Two of these stand on a 45 mm square steel tube with 3 mm corner radii, and hold the upper of two 12 mm pins that couple a tool rack to it. Take the tube's top and the front face of the rack's lowest bar as datums. The pin's axis is 29 mm above the tube and 22 mm ahead of the bar. The bar's underside is 11 mm above the tube; the bar is 57 mm deep, with a 5 mm radius on its lower front edge. The part must also support and locate the bar, so that one person can fit the pins. Plates on the bar pass outside, 47 mm apart. The hitch socket begins 58 mm ahead of the bar. In braking the pin pushes each part forward and down with 0.5 kN. Outdoor use; 4,000 a year.

One flat plate can be both pin eye and locating stop, so I laser-cut it from 4 mm S235 and weld it to the tube. The pin bears on it with 500 / (4 x 12) = about 10 MPa.

The eye has a 15 mm radius round a 12.7 mm hole, which leaves 0.5 mm of play once hole and pin are coated. The foot is 110 mm long and starts 28 mm ahead of the pin, to resist the forward push.

Behind the eye, the top edge drops to a seat 10.8 mm above the tube. It runs 3 mm past the bar's back, so the bar's flat underside rests on it right to the back. A heel rises at the bar's front: pushing the bar against it lines up the holes. Seat and heel each stand back 0.2 mm, for the coats. The 3 mm fillet between them clears the bar's 5 mm edge.

CAD program (OpenSCAD, mm):

```openscad
// Lug. Stands on the shank and takes the upper pin. With the base on its seat
// and against its heel, the holes are in line. Drawn flat: x runs back from the
// front face of the base, the rack's lowest bar; y runs up from the underside of
// the shank, the square tube, whose top is at y = 45.

$fn = 96;

SHANK = 45;
SHANK_GAP = 11;  // under the base, where the lugs run on as its seat
EYE_R = 15;  // round the upper pin
CORNER_R = 3;
LUG_PLATE = 4;
LUG_FRONT = 50;  // ahead of the base
LUG_TOE = 12;  // height of the upright edge there
LUG_HEEL = 12;  // the heel rises at the base's front
LUG_REAR = 60;  // the seat runs past the base's back, and stops it tipping
SEAT_PLAY = 0.2;  // room for the coats on seat and heel
PIN_HOLE = 12.7;
UPPER_PIN_Y = -22;
UPPER_PIN_RISE = 18;  // above the base's underside
BASE_Z = SHANK + SHANK_GAP;
UPPER_PIN = [UPPER_PIN_Y, BASE_Z + UPPER_PIN_RISE];

// Angle at which a line from the point touches the eye round a pin; side is 1 or -1.
function tangent_angle(point, centre, side) =
    let (d = point - centre)
    atan2(d[1], d[0]) + side * acos(EYE_R / norm(d));

function arc(centre, r, start, sweep) =
    let (n = ceil($fn * abs(sweep) / 360))
    [for (i = [0 : n])
        let (a = start + sweep * i / n)
        centre + r * [cos(a), sin(a)]];

// Arc that rounds a corner, inner or outer, between its two neighbours.
function fillet(before, corner, after, r) =
    let (
        u = (before - corner) / norm(before - corner),
        v = (after - corner) / norm(after - corner),
        half = acos(u * v) / 2,
        centre = corner + (u + v) / norm(u + v) * r / sin(half),
        d = corner + u * r / tan(half) - centre
    )
    arc(centre, r, atan2(d[1], d[0]), sign(cross(v, u)) * (180 - 2 * half));

toe = [-LUG_FRONT, SHANK + LUG_TOE];
nook = [-SEAT_PLAY, BASE_Z - SEAT_PLAY];
heel = [-SEAT_PLAY, BASE_Z + LUG_HEEL];

module profile() {
    front = [-LUG_FRONT, SHANK];
    seat_end = [LUG_REAR, nook[1]];
    eye_start = tangent_angle(heel, UPPER_PIN, 1);
    eye_end = tangent_angle(toe, UPPER_PIN, -1) + 360;
    eye = arc(UPPER_PIN, EYE_R, eye_start, eye_end - eye_start);

    polygon(concat(
        [front, [LUG_REAR, SHANK], seat_end],
        fillet(seat_end, nook, heel, CORNER_R),
        fillet(nook, heel, eye[0], CORNER_R),
        eye,
        fillet(eye[len(eye) - 1], toe, front, CORNER_R)
    ));
}

module lug() {
    linear_extrude(LUG_PLATE)
        difference() {
            profile();
            translate(UPPER_PIN) circle(d = PIN_HOLE);
        }
}

lug();
```
